Design a guard for the dome camera on the front of a sweeper's hood, so that branches sliding down the hood do not strike the dome. The hood slopes at about 44° here, and curves away to both sides. Its surface at the camera is the datum, with the camera's axis square to it. The camera has a round flange, 42 mm across and 4 mm high, and a dome 36 mm across at its foot that reaches 20 mm. On the uphill side the guard must stand at least 12 mm higher than the dome; on the downhill side it may reach 9 mm. Seen from a point on the axis 10 mm up, the view must stay free to 35° uphill and 55° to each side. A branch may push on the top with 50 N. It works outdoors in sun and rain, and 200 are needed a year.

The guard has to be high uphill and almost absent downhill, so I take a flared ring round the camera and cut it off at a slant of 32°. It then stands about 37 mm high uphill, 17 mm above the dome, and 5 to 7 mm downhill.

Seen from the given point, the inner rim leaves about 44° free uphill and 66° to each side.

The ring fits the camera's flange rather than the curved hood: its bore is 42.2 mm, and its foot stays 1 mm above the surface. Glue holds it over 3 mm of the flange's height. A 50 N push, 35 mm above the joint, gives about 1,750 / (π × 21² × 3) = 0.42 MPa of shear there, which is modest for an adhesive.

ASA resists sunlight. The piece prints on its flat foot, and the 3 mm wall leans out by only 7 to 8°, so no supports are needed. The slanted rim is rounded by 0.8 mm.

The model, in CadQuery:

```python
"""Camera visor. The arch over the hood's dome camera; z runs out along the camera's axis from the hood's surface, and +y points downhill."""

import math
import cadquery as cq

BOND = 0.1  # glue line round the camera's flange


def sin(degrees):
    return math.sin(math.radians(degrees))


def cos(degrees):
    return math.cos(math.radians(degrees))


part = (
    cq.Workplane("XZ")
    .polyline([(21 + BOND, 1), (24, 1), (29, 40), (26, 40), (21 + BOND, 5)])
    .close()
    .revolve(360, (0, 0, 0), (0, 1, 0))
)
above = (
    cq.Workplane(cq.Plane(origin=(0, 24, 5), xDir=(1, 0, 0), normal=(0, sin(32), cos(32))))
    .rect(150, 150)
    .extrude(60)
)
part = part.cut(above)
part = part.faces("%PLANE").faces(">Z").edges().fillet(0.8)

result = part
```
